A hose pump of about 60 kg stands on two feet on a steel deck. This is the left one, seen from the front.

- The pump's axis lies 215 mm above the deck. Measure from that axis and from the casing's front rim.
- Three bosses on the casing's back take M10 screws from behind. They lie 163 mm to the left at axis height, and 141.2 mm to the left at 81.5 mm above and below it. Their faces are 86 mm behind the rim.
- Behind these faces a round motor housing, 93 mm in radius, must stay clear. The motor ends 421 mm behind the rim. Ahead of the faces, the casing reaches 175 mm from the axis.
- The deck has M12 bolts, drilled to suit the foot.
- Load: half the weight, 300 N. The drive's torque stays within the pump.
- Lime splashes; 300 a year.

The load is small, but it sits high and the motor hangs far back, so I want a tall plate with a long base. I use 4 mm S235, laser cut, bent on the brake and powder coated against lime.

The upright stands 116 mm from the axis, 23 mm clear of the motor housing. It is 325 mm tall and narrows upwards. One flange bends outward at the bottom as the sole, another at the front edge as the lug for the three screws. Both bends have the same 4 mm inside radius, and they stiffen the plate sideways.

The sole is 387 mm long, from 55 mm ahead of the rim to 332 mm behind it, so it reaches well under the motor. Its two slots, 28 × 13 mm and 311 mm apart, allow for error in the deck's holes. The lug has 11 mm holes and steps out only where the middle boss needs it.

CAD program (FreeCAD, mm):

```python
"""Foot left."""

from math import cos, radians, sin
import FreeCAD as App
import Part
from FreeCAD import Vector

AXIS_HEIGHT = 215
CLEARANCE = {8: 9, 10: 11, 12: 14}
RIB_CIRCLE_R = 163
FOOT_FACE = 86
FOOT_ANGLES = (0, -30, 30, 150, 180, 210)
SHEET_T, BEND_R = 4, 4
BEND = SHEET_T + BEND_R
FOOT_X, SOLE_W, FOOT_FRONT, FOOT_REAR, FOOT_CORNER_R = 116, 60, -55, 332, 15
RAIL_H, FOOT_TOP, FOOT_SHOULDER = 40, 325, 168
FOOT_KNEE, LUG_EDGE = (225, 115), 11
SLOT_X, SLOT_YS, SLOT_L, SLOT_W = 32, (-31, 280), 28, 13


def polar(r, angle):
    """A place on the pump's face, seen from the front: x to the right, y down; the angle rises anticlockwise from the right."""
    return r * cos(radians(angle)), -r * sin(radians(angle))


FOOT_HOLES = [polar(RIB_CIRCLE_R, a) for a in FOOT_ANGLES]


def polygon(points):
    """A flat face with its corners at the points."""
    return Part.Face(Part.makePolygon(points + points[:1]))


def edges_at(solid, middles):
    """The edges of the solid that have their middles at the given points."""
    return [e for e in solid.Edges if any((e.CenterOfMass - m).Length < 0.001 for m in middles)]


def make_slot(x, y):
    """A cutter for a slot along x, as deep as the sheet."""
    r, d = SLOT_W / 2, (SLOT_L - SLOT_W) / 2
    a, b = Vector(x - d, y - r, 0), Vector(x + d, y - r, 0)
    c, e = Vector(x + d, y + r, 0), Vector(x - d, y + r, 0)
    wire = Part.Wire([
        Part.LineSegment(a, b).toShape(),
        Part.Arc(b, Vector(x + d + r, y, 0), c).toShape(),
        Part.LineSegment(c, e).toShape(),
        Part.Arc(e, Vector(x - d - r, y, 0), a).toShape(),
    ])
    return Part.Face(wire).extrude(Vector(0, 0, SHEET_T))


def make_foot_right():
    """Stands on z = 0 with its upright's inner face on x = 0; the sole and the lug are bent outward."""
    holes = [(x - FOOT_X, AXIS_HEIGHT - y) for x, y in FOOT_HOLES[:3]]
    ear, strip = holes[0][0] + LUG_EDGE, holes[1][0] + LUG_EDGE
    bottom, top, edge = holes[1][1] - LUG_EDGE, holes[2][1] + LUG_EDGE, FOOT_FACE + BEND + 2
    middle = (bottom + top) / 2

    outline = [(FOOT_FRONT, BEND), (FOOT_REAR, BEND), (FOOT_REAR, RAIL_H), FOOT_KNEE, (FOOT_SHOULDER, FOOT_TOP),
               (edge, FOOT_TOP), (edge, RAIL_H), (FOOT_FRONT, RAIL_H)]
    upright = polygon([Vector(0, y, z) for y, z in outline]).extrude(Vector(SHEET_T, 0, 0))
    corners = [Vector(SHEET_T / 2, y, z) for y, z in outline[2:]]
    upright = upright.makeFillet(FOOT_CORNER_R, edges_at(upright, corners))

    sole = Part.makeBox(SOLE_W - BEND, FOOT_REAR - FOOT_FRONT, SHEET_T, Vector(BEND, FOOT_FRONT, 0))
    corners = [Vector(SOLE_W, y, SHEET_T / 2) for y in (FOOT_FRONT, FOOT_REAR)]
    sole = sole.makeFillet(FOOT_CORNER_R, edges_at(sole, corners))
    for y in SLOT_YS:
        sole = sole.cut(make_slot(SLOT_X, y))

    sole_bend = polygon([
        Vector(0, FOOT_FRONT, BEND), Vector(SHEET_T, FOOT_FRONT, BEND),
        Vector(SHEET_T, FOOT_REAR, BEND), Vector(0, FOOT_REAR, BEND),
    ]).revolve(Vector(BEND, 0, BEND), Vector(0, -1, 0), 90)

    outline = [(0, FOOT_FACE), (BEND + 2, FOOT_FACE), (BEND + 2, FOOT_FACE + SHEET_T),
               (SHEET_T, FOOT_FACE + SHEET_T), (SHEET_T, edge), (0, edge)]
    knee = polygon([Vector(x, y, bottom) for x, y in outline]).extrude(Vector(0, 0, top - bottom))
    knee = knee.makeFillet(BEND_R, edges_at(knee, [Vector(SHEET_T, FOOT_FACE + SHEET_T, middle)]))
    knee = knee.makeFillet(BEND, edges_at(knee, [Vector(0, FOOT_FACE, middle)]))

    outline = [(BEND, bottom), (strip, bottom), (strip, AXIS_HEIGHT - LUG_EDGE), (ear, AXIS_HEIGHT - LUG_EDGE),
               (ear, AXIS_HEIGHT + LUG_EDGE), (strip, AXIS_HEIGHT + LUG_EDGE), (strip, top), (BEND, top)]
    lug = polygon([Vector(x, FOOT_FACE, z) for x, z in outline]).extrude(Vector(0, SHEET_T, 0))
    corners = [Vector(x, FOOT_FACE + SHEET_T / 2, z) for x, z in outline[1:-1]]
    lug = lug.makeFillet(10, edges_at(lug, corners))
    for x, z in holes:
        lug = lug.cut(Part.makeCylinder(CLEARANCE[10] / 2, SHEET_T, Vector(x, FOOT_FACE, z), Vector(0, 1, 0)))

    return upright.fuse(sole_bend).fuse(sole).fuse(knee).fuse(lug).removeSplitter()


result = make_foot_right().mirror(Vector(0, 0, 0), Vector(1, 0, 0))
Part.show(result)
```
